Two thin electric leads cross the back of a moving pusher plate on a robot's telescopic fork. They need a guard that keeps them straight and out of harm.

- Datum: the plate's back face and its vertical centre line.
- The leads are 3.5 mm thick and run level. They leave a cable bush 66 mm to one side of the centre, whose flange is 14 mm wide. There they part, and one runs to each end of the plate.
- Guards may lie from 75 to 215 mm on that side, and from 57 mm across to 215 mm on the other. One design should serve three places.
- A crosspiece lies 8 mm below the leads' line, and a sensor 21 mm above it.
- A wall comes within 11 mm of the plate.
- The plate is 8 mm thick.
- 1,500 a year.

The plate itself can close one side of the duct, so the guard only needs an open groove. Mine is 4 mm wide and 4 mm deep, enough for one 3.5 mm lead, in a profile 6 mm thick. That leaves 5 mm to the wall.

The profile is lopsided. Below the groove's middle it ends after 4 mm, half way to the crosspiece. Above, it reaches 13 mm and makes room for screws 7.5 mm from that middle, still 8 mm below the sensor.

A length of 130 mm fits once on the short side and twice on the long one. Two M3 countersunk screws, 90 mm apart, leave nothing standing out.

As the section is constant, an extruded 6061-T6 profile is sawn, drilled, countersunk and anodised black.

The model, in OpenSCAD:

```openscad
/*
Pusher channel.

x runs along the lead from the middle of the channel's length, y up from the groove's middle, and z out from the plate's back face.
The three channels' middles stand 145 from the plate's centre line on the bush's side, and 13 and 145 on the other.
*/

$fn = 96;
eps = 0.01;

// edges and screws count from the groove's middle
CHANNEL_T = 6;
CHANNEL_EDGES = [-4, 13];
CHANNEL_GROOVE = 4;
CHANNEL_SCREW = 7.5;
PUSHER_CHANNEL_L = 130;

GROOVE_R = 1;
CLEARANCE = 3.4;  // M3
SINK_R = 3.36;


module channel_holes(length) {
    count = 2 + floor(length / 200);
    for (k = [0 : count - 1])
        translate([(length - 40) * (k / (count - 1) - 0.5), CHANNEL_SCREW, CHANNEL_T])
            children();
}


// A countersunk hole down from the origin, with a 90 degree sink.
module countersink_hole(r, sink_r, depth) {
    translate([0, 0, -depth - eps])
        cylinder(r = r, h = depth + 2 * eps);
    translate([0, 0, -sink_r])
        cylinder(r1 = 0, r2 = sink_r + eps, h = sink_r + eps);
}


module channel_section() {
    difference() {
        translate([CHANNEL_EDGES[0], 0])
            square([CHANNEL_EDGES[1] - CHANNEL_EDGES[0], CHANNEL_T]);
        offset(r = GROOVE_R) offset(delta = -GROOVE_R)
            square([CHANNEL_GROOVE, 2 * CHANNEL_GROOVE], center = true);
    }
}


module channel(length) {
    difference() {
        rotate([90, 0, 90])
            linear_extrude(height = length, center = true)
                channel_section();
        channel_holes(length)
            countersink_hole(CLEARANCE / 2, SINK_R, CHANNEL_T);
    }
}

channel(PUSHER_CHANNEL_L);
```
